We need a cup that keeps the wearer's left heel centred in the foot binding of a walking exoskeleton. It only guides the shoe. The binding's strap carries the load through two metal uprights, and the cup fits between them.

Datum: the floor, below the ankle axis, on the shoe's centre plane.
- The uprights' inner faces are 110 mm apart. They run from 30 mm ahead of the datum to 30 behind, and are flat from 21 to 62 mm above the floor.
- Each takes two 4 mm rivets, at 4 mm behind and 30 up, and at 14 behind and 42 up. Their heads stand 2.4 mm inside the cup.
- Each has a strap slot of 28 x 3.5 mm, centred 11.4 mm ahead and 38.4 up, which rises rearward at 44 degrees. Keep clear of it.

Shoes are up to 85 mm wide at the heel, and a 6 mm pad lines the back. Ten a year.

As a guide, the cup should be light and give a little, so it is a 3 mm shell in PA12. Printing it from powder suits a deep curved shape at ten a year.

Seen from above it is a U. Straight sides fill the 110 mm between the uprights and leave 104 inside, or 99 between the rivet heads. The back is a half circle of 52 mm radius, so a round heel 85 mm wide still fits inside the 6 mm pad.

The lower edge starts at 21 mm, where the uprights become flat, and rises to about 31 at the back. The sides end at 62 mm, level with the uprights, and the back climbs to 105 to hold the heel as it lifts.

The front edge is cut at 44 degrees, parallel to the strap slot and 3 mm behind it, so the strap never rubs on nylon. Rivet holes are 4.2 mm.

CAD program (CadQuery, mm):

```python
"""Heel cup left. x points backward, y to the wearer's right, z up.
The origin is on the floor below the ankle axis, 87 mm outboard of the brief's datum: the shoe's centre plane is y = 87."""

from math import cos, radians, sin, tan
import cadquery as cq

TREAD_T = 3
STIRRUP_T = 3
FOOT_Z = TREAD_T + STIRRUP_T
SHOE_Y = 87
STIRRUP_HALF = 30
STIRRUP_BEND = 15
EAR_TOP = 62
HEEL_X = 17
HEEL_RADIUS = 52
HEEL_TOP = 105
CUP_RIVETS = ((4, 30), (14, 42))
STRAP_SLOT = (28, 3.5)
INSTEP = ((-96, 126), 44, 120)
SHELL_T = 3
RIVET_HOLE = 4.1


def across_instep(beyond, z):
    """Where the line across the instep strap, so far beyond its slots, reaches that z."""
    (x, top), slope, depth = INSTEP
    a = radians(slope)
    x0, z0 = x + (depth + beyond) * sin(a), top - (depth + beyond) * cos(a)
    return x0 + (z - z0) / tan(a), z


def make_heel_cup_left():
    """Lies between the two metal uprights, and only guides the heel."""
    outer = HEEL_RADIUS + SHELL_T
    rear = HEEL_X + outer
    cup = (
        cq.Workplane("XY")
        .moveTo(-STIRRUP_HALF, SHOE_Y - HEEL_RADIUS)
        .lineTo(HEEL_X, SHOE_Y - HEEL_RADIUS)
        .threePointArc((HEEL_X + HEEL_RADIUS, SHOE_Y), (HEEL_X, SHOE_Y + HEEL_RADIUS))
        .lineTo(-STIRRUP_HALF, SHOE_Y + HEEL_RADIUS)
        .lineTo(-STIRRUP_HALF, SHOE_Y + outer)
        .lineTo(HEEL_X, SHOE_Y + outer)
        .threePointArc((rear, SHOE_Y), (HEEL_X, SHOE_Y - outer))
        .lineTo(-STIRRUP_HALF, SHOE_Y - outer)
        .close()
        .extrude(2 * HEEL_TOP)
    )

    # side view: x, z and the radius of each corner
    low = FOOT_Z + STIRRUP_BEND
    edge = STRAP_SLOT[1] + 3
    profile = [
        (*across_instep(edge, low), 3),
        (STIRRUP_HALF, low, 20),
        (rear + 2, 32, 0),
        (rear + 2, HEEL_TOP, 0),
        (58, HEEL_TOP, 8),
        (36, EAR_TOP, 14),
        (*across_instep(edge, EAR_TOP), 8),
    ]
    side = cq.Workplane("XZ").polyline([(x, z) for x, z, _ in profile]).close().extrude(-2 * SHOE_Y)
    for x, z, r in profile:
        if r:
            side = side.edges(cq.selectors.NearestToPointSelector((x, SHOE_Y, z))).fillet(r)

    rivets = cq.Workplane("XZ").pushPoints(CUP_RIVETS).circle((RIVET_HOLE + 0.1) / 2).extrude(-2 * SHOE_Y)
    return cup.intersect(side).cut(rivets)


result = make_heel_cup_left()
```
